We need an upright post that holds the hooked end of a steering spring. It stands on the flat top of a sliding shoe, our datum. The shoe has an 11 mm hole on the post's axis, with an M10 thread in the block below it. The spring's wire is 6 mm and its hook must pull level, 63.8 mm above the shoe, with up to 940 N. As the steering turns, the pull comes from changing directions, and the hook must neither climb nor drop. A deck plate lies 91 mm above the shoe, and the post swings in a hole of a second plate below it, which leaves room for 25 mm across. Yearly need: 300.

The pull of 940 N at 63.8 mm makes 60 N m at the foot, and it changes direction, so I want a round part with no preferred side. It is a 22.2 mm bar drilled through at 11 mm, clamped by one long M10 screw into the block.

The foot's section modulus is about 1,010 mm³, which gives 59 MPa. To keep the foot from lifting on one side, the screw must clamp with at least 60,000 x 293 / 1,013 = 17 kN, which an M10 of class 8.8 can hold.

The hook sits in a neck 17 mm in diameter and 6.5 mm wide, centred at 63.8 mm. The shoulders stand 2.6 mm proud on each side and keep the wire within 0.25 mm of its height. In a neck no wider than the 6 mm wire, a tenth of error in wire or neck would jam the hook on the shoulders' edges, where it can't turn with the steering and may climb out; so I give it 0.5 mm of play. Above the neck only 3.25 mm of bar remain, so the post ends at 70.3 mm and the screw's head still clears the deck. The screw's clamp loads the neck most: on its 132 mm², 17 kN makes 130 MPa, and a fully tightened M10, near 30 kN, makes 230 MPa. Cold-drawn free-cutting steel yields at about 375 MPa, so it does, and it turns and drills quickly.

CAD program (CadQuery, mm):

```python
"""Spring post."""

import cadquery as cq

PL13 = 12.7
CLEAR = {3: 3.4, 4: 4.5, 5: 5.5, 6: 6.6, 8: 9.0, 10: 11.0}
YOKE_UNDER = 156
YOKE_TOP = YOKE_UNDER + PL13
SHOE_FLANGE = 6
TRACK_CUT = 0.5
TRACK_TOP = YOKE_TOP - TRACK_CUT
SPRING_Z = 238
POST_D = 22.225
POST_NECK = 17


def turned(*corners):
    """Revolves a half section, given as (diameter, z), about z."""
    return (
        cq.Workplane("XZ")
        .polyline([(d / 2, z) for d, z in corners])
        .close()
        .revolve(360, (0, 0), (0, 1))
    )


neck = SPRING_Z - TRACK_TOP - SHOE_FLANGE  # its middle; it is 6.5 wide, so that the 6 mm wire can turn in it
post = turned(
    (CLEAR[10], 0),
    (POST_D, 0),
    (POST_D, neck - 3.25),
    (POST_NECK, neck - 3.25),
    (POST_NECK, neck + 3.25),
    (POST_D, neck + 3.25),
    (POST_D, neck + 6),
    (POST_D - 1, neck + 6.5),
    (CLEAR[10], neck + 6.5),
)

result = post
```
